- Fixed friction face of a spring-applied motor brake; the springs press the rotating disc against it.
- Datum: friction face, z = 0, the plate lying on the negative side.
- Disc: lining from 75 to 91 mm diameter; its boss of 50 mm diameter turns inside the plate.
- Support: three sleeves of 7.8 mm outside diameter touch the friction face on a 100 mm circle, first at 30°. M4 screws with washers pass from the far side into the brake body.
- Room: about 112 mm diameter; a connector stands at z = −6.1.
- Loads: 882 N spread over the lining, and half of 25.6 N m.
- 10,000 needed yearly. Dry, inside a sealed motor.

The plate has to stay flat while the disc pushes between three supports, and a connector limits its thickness. I make it 4.7 mm, which leaves 1.4 mm to the connector.

Taken as three built-in beams, each about 96 mm long and carrying 294 N, the ring sees 294 × 96 / 12 = 2,350 N mm. At a screw hole 12 mm of width remain, so the stress is roughly 50 MPa, well inside S235.

The bore is 75 mm, the lining's inner edge, and clears the turning boss by 12.5 mm. The 108 mm outside leaves 1.75 mm beyond the 4.5 mm screw holes.

It is blanked as a ring, drilled and deburred. Both faces are then ground flat, because blanking leaves the sheet slightly dished and the air gap next to it is small.

CAD program (OpenSCAD, mm):

```openscad
// Counter plate. Here z = 0 is the face toward the connector; the friction face, the brief's datum, is at z = COUNTER_T.

$fn = 192;

M4_CLEARANCE = 4.5;
COUNTER_T = 4.7;
BRAKE_PLATE_D = 108;
LINING_BORE = 75;
SLEEVE_PCD = 100;
SLEEVE_ANGLE = 30;

module bolt_circle(pcd, count, start = 0) {
    for (k = [0 : count - 1])
        rotate(start + 360 * k / count)
            translate([pcd / 2, 0])
                children();
}

linear_extrude(height = COUNTER_T)
    difference() {
        circle(d = BRAKE_PLATE_D);
        circle(d = LINING_BORE);
        bolt_circle(SLEEVE_PCD, 3, SLEEVE_ANGLE)
            circle(d = M4_CLEARANCE);
    }
```
